The robot's two loudspeakers sit behind round openings in its chest. Each needs a black piece that leads the sound out and hides the gap.

Take as datum the tips of four screw bosses inside the chest, on a 42 mm square round the opening's centre. The loudspeaker has a 52 mm square frame with holes on the same square, and its cone is 38 mm across, in a soft surround 44 mm across whose crest lies 0.8 mm behind the frame's front. It is fixed from behind by 2.9 mm screws that also pass through your part. The opening is 41.8 mm across. At its centre the chest's surface lies about 20 mm in front of the datum, and it falls back by 11 degrees toward the robot's outer side. It bulges too: at the opening's edge it lies 22.6 mm in front of the datum on the inner side, 14.5 mm on the outer, 20.9 mm at the top and 18.2 mm at the bottom. The chest's wall is 3 mm thick.

The loudspeaker weighs 105 g and must not rattle. People will touch and wipe the mouth. Left and right should share one part: 4,000 a year.

A short horn on a square flange closes the space between loudspeaker and chest, so hardly any sound from the back of the cone mixes in at the opening.

The flange is 52 mm square and 2 mm thick, the same outline as the loudspeaker's frame. One set of screws clamps both to the bosses, so neither is loose. But the bore is 38.9 mm across at the back, so the flange reaches 2.5 mm over the loudspeaker's surround. A flat back would lie only 0.8 mm from its crest: a loud low note can drive the surround against it, and it buzzes. So the flange's back has a round recess, 45 mm across and 1 mm deep, which leaves the crest 1.8 mm.

The tube is 41 mm across at its mouth, which leaves about 0.3 mm all round in the opening. Its mouth is cut flat at 11 degrees, 18 mm above the flange at the centre. The chest bulges and falls back toward the bottom, so with a cut at 19.5 mm the rim would stand out by 0.9 mm at the sides and by up to 1.3 mm lower down, where it catches fingers and cloth. At 18 mm the rim lies below the surface all round, by 0.1 mm at the least and by 2.9 mm at the top, which is still within the chest's wall. The slope runs square to the flange and the hole pattern is square too, so the same piece turned half round fits the other side.

It is moulded in black polycarbonate, which needs no paint. The wall is 1.3 to 1.5 mm, and 1 mm where the flange is recessed. The bore widens toward the loudspeaker, so the mould's pin draws out that way.

Through an open mouth 38 mm wide, a finger or a wet cloth would reach the cone less than 30 mm in. So a grille closes the mouth: 1.5 mm thick, with 73 holes of 3 mm in staggered rows at 4 mm pitch, which leave 45% of the area open. The holes run along the tube, so the mould still opens the same way.

The part in FreeCAD (millimetres):

```python
"""Eye insert. A black horn before a loudspeaker; its mouth follows the chest."""

import math
import FreeCAD as App
import Part
from FreeCAD import Vector

DRAFT = math.tan(math.radians(1))
EYE_D = 41
SPEAKER_W, SPEAKER_PITCH = 52, 42
MOUTH = App.Placement(Vector(0, 0, 18), App.Rotation(Vector(0, 1, 0), 11))  # below the chest's surface all round
GRILLE_T, GRILLE_HOLE, GRILLE_PITCH = 1.5, 3, 4
RECESS = (45, 1)  # room for the loudspeaker's surround: across, deep


def peg(d, z0, z1, slope=DRAFT):
    """A drafted round, d across at z0 and wider toward z1."""
    h = abs(z1 - z0)
    return Part.makeCone(d / 2, d / 2 + slope * h, h, Vector(0, 0, z0), Vector(0, 0, z1 - z0))


def below(shape, plane):
    """The part of a shape on the low side of a plane."""
    box = Part.makeBox(100, 100, 50, Vector(-50, -50, 0))
    return shape.cut(box.transformed(plane.toMatrix()))


# it ends under the grille
bore = below(peg(EYE_D - 3, 25, -2), MOUTH * App.Placement(Vector(0, 0, -GRILLE_T), App.Rotation()))

row = GRILLE_PITCH * math.sqrt(3) / 2
staggered = [((i + j % 2 / 2) * GRILLE_PITCH, j * row) for i in range(-5, 6) for j in range(-5, 6)]
grille_holes = [p for p in staggered if math.hypot(*p) + GRILLE_HOLE / 2 < (EYE_D - 3) / 2]  # whole holes only

plate = Part.makeBox(SPEAKER_W, SPEAKER_W, 2, Vector(-SPEAKER_W / 2, -SPEAKER_W / 2, -2))
plate = plate.makeFillet(5, [e for e in plate.Edges if e.BoundBox.ZLength > 1])
for x in (-SPEAKER_PITCH / 2, SPEAKER_PITCH / 2):
    for y in (-SPEAKER_PITCH / 2, SPEAKER_PITCH / 2):
        plate = plate.cut(Part.makeCylinder(3.2 / 2, 2, Vector(x, y, -2)))

eye = below(peg(EYE_D, 25, 0, DRAFT / 2), MOUTH)
eye = eye.fuse(plate).removeSplitter()
eye = eye.cut(bore)
eye = eye.cut(peg(RECESS[0], RECESS[1] - 2, -2))
eye = eye.cut([Part.makeCylinder(GRILLE_HOLE / 2, 25, Vector(x, y, 0)) for x, y in grille_holes])

result = eye
Part.show(result)
```
